A ceramic disc, 3 mm across and 0.2 mm thick, must send and receive sound at about 200 kHz through the closed front of a small cup. The cup sits in a steel holder with a 5.7 mm bore, 4 mm deep from its mouth. Round it goes a silicone sleeve with a 1 mm wall, to be squeezed to 0.8 mm. On the mouth lies a rubber gasket, 7.4 mm outside, 4.2 mm inside and 0.5 mm thick, on which the cup rests. The cup's front face must stand 1.0 mm ahead of the mouth, because it sets the length of the sound path. No metal of cup and holder may touch. Sixty are needed a year, for indoor air.

The front has to ring with the disc, so it should be light and of known thickness. I turn the cup from 6061 aluminium and face the front last.

The front is 0.3 mm thick over a 3.3 mm bore, which admits the 3 mm disc. With the disc glued on, a plate of that size would ring, by my estimate, near 170 kHz with a free-turning edge and near 340 kHz with a rigid one. The 0.4 mm wall lies between the two, so 200 kHz is plausible, but must be measured.

The body is 4.1 mm outside, which leaves 0.8 mm all round for the squeezed sleeve. A rim of 7.4 mm, 0.5 mm thick, lies on the 0.5 mm gasket and puts the face 1.0 mm ahead. At 4.5 mm overall the cup enters the holder by 3.5 mm and stops 0.5 mm short of its floor. A 0.15 mm chamfer starts it into the sleeve.

CAD program (CadQuery, mm):

```python
"""Transducer cup. Its diaphragm faces +z at z = 0. The silicone potting behind the disc isn't drawn"""

import cadquery as cq

POD_D = 7.4
CUP_D, CUP_L, CUP_WALL, CUP_EDGE = 4.1, 4.5, 0.4, 0.15
RIM_D = POD_D
RIM_T = 0.5
DIAPHRAGM = 0.3

cup = cq.Workplane("XY").circle(CUP_D / 2).extrude(-CUP_L).edges("<Z").chamfer(CUP_EDGE)
rim = cq.Workplane("XY").circle(RIM_D / 2).extrude(-RIM_T)
bore = (
    cq.Workplane("XY")
    .workplane(offset=-DIAPHRAGM)
    .circle(CUP_D / 2 - CUP_WALL)
    .extrude(-CUP_L)
)

result = cup.union(rim).cut(bore)
```
